This plate is the floor of a 71 kg indoor robot and joins its castors to its frame; 150 are needed a year. From its centre, with x across and y to the rear, it takes castors on four M5 screws, 48 mm square, about (±90, ±158); posts on M6 screws at (±182, ±99) and (±93, 122.5); guide rods with 8 mm pilots at (±118, ±50); M4 screws at (±45, −99.5), (±45, −194), (±42, −162), (±142, 102) and (±142, 154); and 14 mm push-in sensors at (±136, 170). It must clear tyres beyond x = ±137.5 to y = ±80, axle clamps and leads from x = ±85 outward to y = ±26, and a 60 × 62 mm bracket that enters from below at (0, −165), all inside covers of 397 × 417 mm with corners cut by 79; the rear face lies 1.5 mm further out, at y = 210, and so do the rear corner faces, but for the 25 mm next to the sides.

The plate has to locate the guide rods truly and hold many screws that are reached only from one side. I laser-cut it from 5 mm S235 and powder coat it. Five millimetres gives the M5 castor screws six turns of thread, so no nuts are needed. The rod seats are reamed in a jig, because a laser-cut hole would not hold the rods parallel.

The outline is 396 × 416 mm, half a millimetre inside the covers all round, but for 2 mm at the rear face and along most of the rear corners. Each side has a stepped notch. It starts at x = 133 for the tyre, and at x = 84 over y = ±30 for the axle clamp and lead. A tongue of plate stays between the steps to carry each rod. The bracket's window is 66 mm square, and all outline corners are rounded to 4 mm. The plate weighs about 4.7 kg, which is useful so near the floor.

CAD program (build123d, mm):

```python
"""Base plate."""

import math
from build123d import *

WIDTH, DEPTH, CORNER = 400, 420, 80
BASE_T = 1.5
CLEAR = {3: 3.4, 4: 4.5, 5: 5.5, 6: 6.6, 8: 9}  # clearance holes, ISO 273
SONAR_HOLE = 14
CASTOR_AT = (90, 158)
CASTOR_HOLES = 48
FLOOR_T, FLOOR_NOTCH = 5, (133, 85, 84, 30)  # the notch's x and half length, for the tyre and for the axle cap
POST_AF = 14
SIDE_POST = (182, 99)
DOOR_POST_X = 93
ROD_AT = (118, 50)
ROD_PILOT = 8
BATTERY = (160, 215, 165)
BATTERY_Y = 21
BATTERY_PLAY = 1
GUARD_SCREW = (45, 13)
LIDAR_Y = -166
LIDAR_SEAT = 60
LIDAR_FOOT = (42, -162)
FRONT_FOOT = (45, -194)
FUSE_AT, CONTACTOR_AT, UNIT_SCREW = (-142, 128), (142, 128), 26
REAR_FLOOR_EYE_AT = (136, 170)
DOOR_Y = BATTERY_Y + BATTERY[1] / 2 + BATTERY_PLAY
SIDES = (-1, 1)


def pair(x, y):
    return [(s * x, y) for s in SIDES]


def four(x, y, about=(0, 0)):
    return [(about[0] + s * x, about[1] + t * y) for s in SIDES for t in SIDES]


def octagon(w, d, cut):
    """Corners of a rectangle with cut corners, anticlockwise from the left side's rear end."""
    x, y = w / 2, d / 2
    return [(-x, y - cut), (-x, cut - y), (cut - x, -y), (x - cut, -y), (x, cut - y), (x, y - cut), (x - cut, y), (cut - x, y)]


def plan(grow=0.0):
    return octagon(WIDTH + 2 * grow, DEPTH + 2 * grow, CORNER + grow * (2 - math.sqrt(2)))


SIDE_POSTS = four(*SIDE_POST)
DOOR_POSTS = pair(DOOR_POST_X, DOOR_Y - POST_AF / 2)
POSTS = SIDE_POSTS + DOOR_POSTS
RODS = four(*ROD_AT)
CASTORS = four(*CASTOR_AT)
CASTOR_SCREWS = [p for c in CASTORS for p in four(CASTOR_HOLES / 2, CASTOR_HOLES / 2, c)]
GUARD_SCREWS = pair(GUARD_SCREW[0], BATTERY_Y - BATTERY[1] / 2 - GUARD_SCREW[1])
UNIT_SCREWS = [(x, y + s * UNIT_SCREW) for x, y in (FUSE_AT, CONTACTOR_AT) for s in SIDES]
FLOOR_TAPS = GUARD_SCREWS + UNIT_SCREWS + pair(*FRONT_FOOT) + pair(*LIDAR_FOOT)

tyre_x, tyre_y, cap_x, cap_y = FLOOR_NOTCH
with BuildPart() as plate:
    with BuildSketch() as outline:
        Polygon(*plan(-BASE_T - 0.5), align=None)
        for s in SIDES:
            with Locations((s * WIDTH / 2, 0)):
                Rectangle(WIDTH - 2 * tyre_x, 2 * tyre_y, mode=Mode.SUBTRACT)
                Rectangle(WIDTH - 2 * cap_x, 2 * cap_y, mode=Mode.SUBTRACT)
        with Locations((0, LIDAR_Y + 2)):  # the lidar comes out downward
            Rectangle(LIDAR_SEAT + 6, LIDAR_SEAT + 6, mode=Mode.SUBTRACT)
        fillet(outline.vertices(), 4)
    extrude(amount=FLOOR_T)
    for places, d in ((POSTS, CLEAR[6]), (RODS, ROD_PILOT), (CASTOR_SCREWS, 5), (FLOOR_TAPS, 4), (pair(*REAR_FLOOR_EYE_AT), SONAR_HOLE)):
        with Locations(*places):
            Hole(d / 2)

result = plate.part
```
